- Holds a clear front guard to the inside of a cabinet's side wall, and lines that wall's upper edge. It should hardly be seen.
- Datum (y back, z up, mm): the wall's edge slopes from (0, 478) to (70, 551), then runs level to a panel at y = 431.
- The guard, 3 mm thick and 0.25 kg, lies on the slope. Its M3 × 12 screw enters square to the slope, 72 mm up from (0, 478), in the middle of the strip's thickness.
- M3 × 12 screws come through the 3 mm wall at (35.1, 506.7), (200, 545.5) and (400, 545.5).
- A frame bar under it has its top at z = 489.
- Solvent vapour, rare splashes.
- Needed on left and right walls: 120 a year.

To disappear behind a clear guard the strip is clear too: acrylic, laser-cut, which leaves a polished edge.

It is one bent outline 11 mm wide, following the slope and then the level edge to y = 430, 1 mm short of the panel. On the slope it starts 28 mm up from the corner. Its lowest corner is then at z = 490.6, just over the frame bar.

The thickness of 10 mm comes from the screws: 12 mm less the 3 mm wall leaves 9 mm of thread, and no tip comes out. The guard's screw likewise has 9 mm in the strip's width. It stands 27 mm along from the nearest wall screw, so the two holes don't meet.

The wall holes go right through and the guard's hole is central, so one shape serves both walls. DMF would craze acrylic, so splashes have to be wiped off. The laser also leaves the edges under stress, and these would craze in the vapour alone. So each strip is annealed once its threads are cut: 4 hours at 80 °C, then slow cooling in the oven.

The model, in FreeCAD:

```python
"""Guard strip."""

import math
import FreeCAD as App
import Part
from FreeCAD import Vector

WALL_TOP, WALL_KNEE, WALL_SLANT = 551, 478, 70
REAR_WALL = 431
SLANT = math.atan2(WALL_TOP - WALL_KNEE, WALL_SLANT)
SLANT_L = math.hypot(WALL_TOP - WALL_KNEE, WALL_SLANT)
SLANT_OUT = Vector(0, -math.sin(SLANT), math.cos(SLANT))
STRIP_T, STRIP_W, STRIP_START = 10, 11, 28
GUARD_SCREW_S = 72


def on_slant(along, inward=0):
    """y and z of a point on the walls' slanted edge."""
    return along * math.cos(SLANT) + inward * math.sin(SLANT), WALL_KNEE + along * math.sin(SLANT) - inward * math.cos(SLANT)


STRIP_SCREWS = [on_slant(45, STRIP_W / 2), (200, WALL_TOP - STRIP_W / 2), (400, WALL_TOP - STRIP_W / 2)]

inner_knee = on_slant(SLANT_L - STRIP_W * math.tan(SLANT / 2), STRIP_W)
outline = [on_slant(STRIP_START), on_slant(STRIP_START, STRIP_W), inner_knee, (REAR_WALL - 1, WALL_TOP - STRIP_W), (REAR_WALL - 1, WALL_TOP), (WALL_SLANT, WALL_TOP)]
points = [Vector(-STRIP_T / 2, y, z) for y, z in outline]
strip = Part.Face(Part.makePolygon(points + points[:1])).extrude(Vector(STRIP_T, 0, 0))

holes = [Part.makeCylinder(1.5, STRIP_T + 2, Vector(-STRIP_T / 2 - 1, y, z), Vector(1, 0, 0)) for y, z in STRIP_SCREWS]
holes.append(Part.makeCylinder(1.5, STRIP_W + 2, Vector(0, *on_slant(GUARD_SCREW_S, STRIP_W + 1)), SLANT_OUT))

result = strip.cut(holes)
Part.show(result)
```
